The tyre of a robot's drive wheel is pushed on to its rim from the open side and then has to be shut in there, against a side force of 300 N when the robot turns on a sill. The rim's end is a ring of 84 mm bore and 102 mm outside diameter with six M4 threads on a 93 mm circle; the tyre's bead lies flush with it and needs a shoulder of 120 mm diameter, the tyre's outer face stands 7 mm beyond, and nothing may protrude past that. Four M6 wheel screws on a 44 mm circle must stay reachable through the middle, and 120 pieces are needed a year.

A flat ring is all this takes: laser-cut 5052-H32 sheet, tumbled so that its edge doesn't cut the rubber, and anodised.

Thickness follows from the 7 mm of room. A 3 mm ring with 2.2 mm button heads stands 5.2 mm out, so the tyre still meets an obstacle first. The tyre pushes the ring away from the rim, so only the screws hold it, 13.5 mm in from its edge. If the side force acts at that very edge, on half the circumference, the stress across the three screw holes there is 300 × 13.5 / ((146 − 3 × 4.5) × 3² / 6) = 20 MPa, and the sheet yields at about 190.

The bore is 78 mm. It leaves 5.3 mm of metal inside the screw holes, and the wheel screws' heads, which reach out to 54 mm, pass through it with a key. The wheel can therefore come off with its tyre still clamped.

CAD program (FreeCAD, mm):

```python
"""Rim flange."""

import math
import FreeCAD as App
import Part
from FreeCAD import Vector

CLEAR = {2.5: 2.9, 3: 3.4, 4: 4.5, 5: 5.5, 6: 6.6}  # ISO 273 medium
RIM_D = 102
RIM_BORE = 84
RIM_FLANGE = (120, 3)


def polar(r, angle):
    return r * math.cos(math.radians(angle)), r * math.sin(math.radians(angle))


def circle(d, count):
    """Spots on a bolt circle; the first and last straddle +x."""
    return [polar(d / 2, 180 / count + 360 * k / count) for k in range(count)]


RIM_SCREWS = circle((RIM_D + RIM_BORE) / 2, 6)

d, t = RIM_FLANGE
part = Part.makeCylinder(d / 2, t)
part = part.cut(Part.makeCylinder((RIM_BORE - 6) / 2, t))
part = part.cut([Part.makeCylinder(CLEAR[4] / 2, t, Vector(x, y, 0)) for x, y in RIM_SCREWS])

result = part
Part.show(result)
```
